A small coreless motor needs a pinion on its shaft, Ø0.8 with a knurl of Ø0.88 over the last 1.0 mm, to drive a 44-tooth bronze wheel of module 0.2, shifted 0.17, at 5.5 mm centres and 4.4:1. Heights count from the knurl's lower end: the wheel lies between 0.45 and 1.05, and the pinion turns in a Ø2.9 hole that ends at 1.3, where the rotor's end play also has to fit. Stall torque is 5.5 mN·m, speed up to 28,000 rpm, in light grease. The servo maker builds 10,000 units a year with one motor each.

Ten teeth of module 0.2 give the ratio. They are shifted outward by 0.3, which thickens the roots and brings the tip to Ø2.52, with 0.19 of air in the hole.

At a working radius of 1.02 the stall torque is 5.4 N on the teeth. Over 0.55 of shared width that is about 50 MPa before the tooth's form is counted, so steel isn't needed. Brass C360 can be had as drawn pinion wire with the teeth already on it; each pinion is drilled and parted off.

The length is 1.0, equal to the knurl. It ends flush with the shaft and leaves 0.3 above for end play. The bore is a plain Ø0.8, and the knurl bites 0.04 into it all round. Between knurl and tooth root 0.37 of brass remains to hold that press. A sharp lower mouth would be 0.08 narrower than the knurl and could catch on it, so it is chamfered 0.15 at 45 degrees, to Ø1.1, and guides in a shaft that stands up to 0.11 off centre. Above the chamfer the knurl has its full bite over 0.85, and beside it 0.26 of brass remains to the tooth root.

The part in build123d (millimetres):

```python
"""Motor pinion."""

from math import acos, cos, pi, radians, sin, tan
from typing import NamedTuple
from build123d import *

FINE_LEAD_IN = 0.15


class Gear(NamedTuple):
    module: float
    teeth: int
    shift: float
    backlash: float
    pressure_angle: float = 20

    @property
    def pitch_d(self):
        return self.module * self.teeth

    @property
    def tip_d(self):
        return self.pitch_d + 2 * self.module * (1 + self.shift)

    @property
    def root_d(self):
        return self.tip_d - 4.5 * self.module


MOTOR_PINION = Gear(0.2, 10, 0.3, 0.02)
MOTOR_PINION_FACE = 1
MOTOR_SHAFT_D = 0.8


def gear_outline(gear):
    """Involute teeth with round roots, one of them on +X; each flank is an arc through three points of the involute."""
    angle = radians(gear.pressure_angle)
    base_r, root_r, tip_r = gear.pitch_d / 2 * cos(angle), gear.root_d / 2, gear.tip_d / 2
    thickness = gear.module * (pi / 2 + 2 * gear.shift * tan(angle)) - gear.backlash
    fillet_r = root_r + gear.module / 4
    foot_r = max(base_r, fillet_r)

    def flank(r, side, tooth):
        roll = acos(min(base_r / r, 1))
        turn = side * (thickness / gear.pitch_d + tan(angle) - angle - tan(roll) + roll) + 2 * pi * tooth / gear.teeth
        return r * cos(turn), r * sin(turn)

    with BuildSketch() as outline:
        with BuildLine():
            for tooth in range(gear.teeth):
                for side in (-1, 1):
                    ThreePointArc(*[flank(r, side, tooth) for r in (foot_r, 0.55 * foot_r + 0.45 * tip_r, tip_r)])
                    if foot_r > fillet_r:
                        Line(flank(fillet_r, side, tooth), flank(foot_r, side, tooth))
                RadiusArc(flank(tip_r, -1, tooth), flank(tip_r, 1, tooth), -tip_r)
                ThreePointArc(flank(fillet_r, 1, tooth), flank(root_r, 0, tooth + 0.5), flank(fillet_r, -1, tooth + 1))
        make_face()
    return outline.sketch


with BuildPart() as part:
    extrude(gear_outline(MOTOR_PINION), MOTOR_PINION_FACE)
    Hole(MOTOR_SHAFT_D / 2)
    # The bore's lower mouth is that face's only inner wire; the tooth roots have smaller arcs
    chamfer(part.faces().sort_by(Axis.Z)[0].inner_wires()[0].edges(), FINE_LEAD_IN)

result = part.part
```
